For a C-mount camera: the ring that the lens screws into, adjustable for back focus and roll. Positions are along the optical axis from the camera's front face, forward positive.

The lens has a 1"-32 thread 4 mm long, and its flange belongs at +5 mm, adjustable by 0.5 mm each way. The front panel is 6 mm thick with a 30.5 mm bore, and two soft-tipped M3 screws press inward at -3 mm. A wheel 4 mm thick, threaded M30 x 0.75, turns on the panel's front. Behind the panel a wave washer, 31 to 36.5 mm and 1.7 mm high when fitted, pushes the ring back with 60 N.

The ring also holds a round filter, 20 x 2 mm, put in from the front. The sensor's face is at -12.4 mm. The lens weighs 0.7 kg with its drives. Quantity: 2,000 a year.

Two fine threads on a thin ring, one sliding fit and no lubricant: free-cutting brass suits all three, and it doesn't gall against the aluminium panel. It is turned from tube, with journal, flange face, filter seat and both threads in one holding, because any tilt between them would tilt the image.

The journal is 30.47 mm, 0.03 under its bore. A 36.5 mm collar, 1.5 mm thick, takes the washer behind the panel. In front, M30 x 0.75 runs up to the flange face, with a relief groove at its root. Between that groove and the lens thread 1.75 mm of wall remains.

The lens thread is 5 mm deep for a 4 mm lens, so the flange always seats first. The filter lies in a 20.1 mm seat on a 1 mm lip, and is glued at its rim, since nothing else keeps it from falling forward. The ring ends at -9.2 mm, some 3 mm short of the sensor.

CAD program (build123d, mm):

```python
"""Mount ring."""

from build123d import *

EDGE = 0.3  # lead-in on turned corners


def stepped(start, *steps, edge=EDGE, bore=False):
    """The (r, z) line of a turned face that rises from start through steps (diameter, end), with its outer corners chamfered."""
    side, line = -1 if bore else 1, []
    for k, (d, end) in enumerate(steps):
        r = d / 2
        proud = [not 0 <= n < len(steps) or side * (r - steps[n][0] / 2) > edge for n in (k - 1, k + 1)]
        line += [(r - side * edge, start), (r, start + edge)] if proud[0] else [(r, start)]
        line += [(r, end - edge), (r - side * edge, end)] if proud[1] else [(r, end)]
        start = end
    return line


MOUNT_WAVE = (31, 36.5)
WAVE_H = 1.7
C_THREAD = 25.4
C_PITCH = 25.4 / 32
C_LENGTH = 4
THICK_T = 6
MOUNT_FLANGE = 5
MOUNT_RING_D = 30.5
MOUNT_RING_PLAY = 0.03
MOUNT_THREAD = 30
MOUNT_COLLAR_T = 1.5
MOUNT_RING_END = -THICK_T - WAVE_H - MOUNT_COLLAR_T
MOUNT_RELIEF = (28.9, -0.6, 1)
FILTER_D = 20
FILTER_T = 2
FILTER_Z, C_CORE = MOUNT_RING_END + 1, round(C_THREAD - 1.082 * C_PITCH, 2)
MOUNT_RING_OUTSIDE = stepped(MOUNT_RING_END, (MOUNT_WAVE[1], MOUNT_RING_END + MOUNT_COLLAR_T), (MOUNT_RING_D - MOUNT_RING_PLAY, 0), (MOUNT_THREAD, MOUNT_FLANGE))
MOUNT_RING_BORES = [(FILTER_D - 2, FILTER_Z), (FILTER_D + 0.1, FILTER_Z + FILTER_T), (C_CORE, MOUNT_FLANGE - C_LENGTH - 1), (C_THREAD, MOUNT_FLANGE)]


def section(outside, inside=None):
    """The half section of a turned piece, to revolve about Z."""
    with BuildSketch(Plane.XZ) as half:
        Polygon(*outside, *reversed(inside or [(0, outside[0][1]), (0, outside[-1][1])]), align=None)
    return half.sketch


def relief(d, start, end):
    """The half section of a groove in a shaft."""
    return section([(d / 2 + 4, start), (d / 2 + 4, end)], [(d / 2, start), (d / 2, end)])


with BuildPart() as ring:
    revolve(section(MOUNT_RING_OUTSIDE, stepped(MOUNT_RING_END, *MOUNT_RING_BORES, edge=0.2, bore=True)), axis=Axis.Z)
    revolve(relief(*MOUNT_RELIEF), axis=Axis.Z, mode=Mode.SUBTRACT)

result = ring.part
```
